When a tracked vehicle is lifted, its sprung wheel arms must come to rest on something before the springs go slack.

The arms swing on a pivot that stands out from the hull's steel wall. Up to two share a pivot, one leading and one trailing.
- The arms are 15 mm thick, with their middles 78.5 and 133.5 mm out from the wall.
- Their legs are 46 mm wide and run through the pivot's axis. They must stop at 39.5° below level, one to each side.
- Round the pivot the arms have a boss of 62 mm diameter, which must stay clear.
- The pivot's foot, 60 mm in diameter and 16 mm thick, is bolted flat against the wall.
- Each arm presses with 620 N, square to its leg.
- Mud and water get everywhere.
- Eight pieces a year.

Two legs slope down in opposite directions from one pivot, so a round bar straight below it meets both at the same angle. I take tube 30 x 4 in S235, sawn 146 mm long and welded to the wall. It ends 5 mm past the outer arm. Its centre goes 38 / cos 39.5° = 49 mm below the pivot, which leaves 3 mm to the boss.

With both arms down, the vertical parts add up to 620 × cos 39.5° × (78.5 + 133.5) = 101 N m at the wall. The sideways parts largely cancel. The tube's section modulus is 1884 mm³, so it sees about 55 MPa, with room for the knock of a falling wheel. At the wall the pivot's foot is only 4 mm from the tube, so the weld is a fillet of 3 mm leg all round. Its throat of 2.1 mm sees about 70 MPa. Sawing is all the shaping it needs.

CAD program (CadQuery, mm):

```python
"""Droop stop. The legs of the swing arms come down on it while their springs still press.

z runs outward along the tube. The hull's wall is at z = -106, and z = 0 is the track's middle.
"""

import cadquery as cq

HULL_HALF = 172
TRACK_Y = 278
HULL_LANE = HULL_HALF - TRACK_Y
DROOP_STOP, DROOP_LANE = (30, 4), 40  # tube and wall

d, wall = DROOP_STOP

result = (
    cq.Workplane("XY", origin=(0, 0, HULL_LANE))
    .circle(d / 2)
    .circle(d / 2 - wall)
    .extrude(DROOP_LANE - HULL_LANE)
)
```
